One shaft is to do two jobs in a pool cleaner: drive a scrubber, and drive a track pulley. That makes four per machine and 120,000 a year.

Take the gear end as datum. The gear has a hexagon bore, 5.95 mm across flats, and a flat recess floor at 0. At the other end the pulley or scrubber has the same hexagon in a blind socket, with its floor at 65 mm. That floor is 2 or 3 mm thick, with a hole for a screw.

Both pieces must be held endways, and the outer one must come off with a screwdriver. The shaft runs in two bearings: one sits on the gear's own hub, the other on a hexagon-bored sleeve between the gear and the outer piece.

The design torque is 0.5 N m. The pulley also pulls sideways with 40 N, 22 mm beyond the nearest bearing. The shaft is always wet with chlorinated water.

A hexagon drives both ends without keys or pins, and drawn hexagon bar already has it. So the shaft is 6 mm bar sawn to 65 mm, in stainless 316 for the chlorine.

Side pull governs: 40 N × 22 mm = 880 N mm, and on a 6 mm round core 32 × 880 / (π × 6³) = 41 MPa. Torque adds 12 MPa, or about 15 MPa where the ends are bored. Both are far below what 316 takes.

Each end is tapped M4, 12 mm deep, so a 10 mm screw never bottoms even when it passes no floor at all. The drilled holes leave more than 30 mm solid between them.

The corners are turned off at 45° at both ends, to lead into the plastic sockets, which are 0.05 mm tight. Both ends are alike, so nobody can fit it the wrong way round.

CAD program (CadQuery, mm):

```python
"""Output shaft."""

import math
import cadquery as cq

HEX = 6
HEX_END = 2.7
OUTPUT_SHAFT = 65
OUTPUT_THREAD = 12

length = OUTPUT_SHAFT
tapped = OUTPUT_THREAD

ends = cq.Workplane("XY").circle(HEX_END + 1).extrude(length).edges("%CIRCLE").chamfer(1)
shaft = cq.Workplane("XY").polygon(6, 2 * HEX / math.sqrt(3)).extrude(length).intersect(ends)

for z, way in ((0, 1), (length, -1)):  # M4
    hole = (
        cq.Workplane("XZ")
        .polyline([(r, z + way * depth) for r, depth in ((0, 0), (2, 0), (2, tapped), (1.65, tapped), (1.65, tapped + 3), (0, tapped + 4))])
        .close()
        .revolve(360, (0, 0, 0), (0, 1, 0))
    )
    shaft = shaft.cut(hole)

result = shaft
```
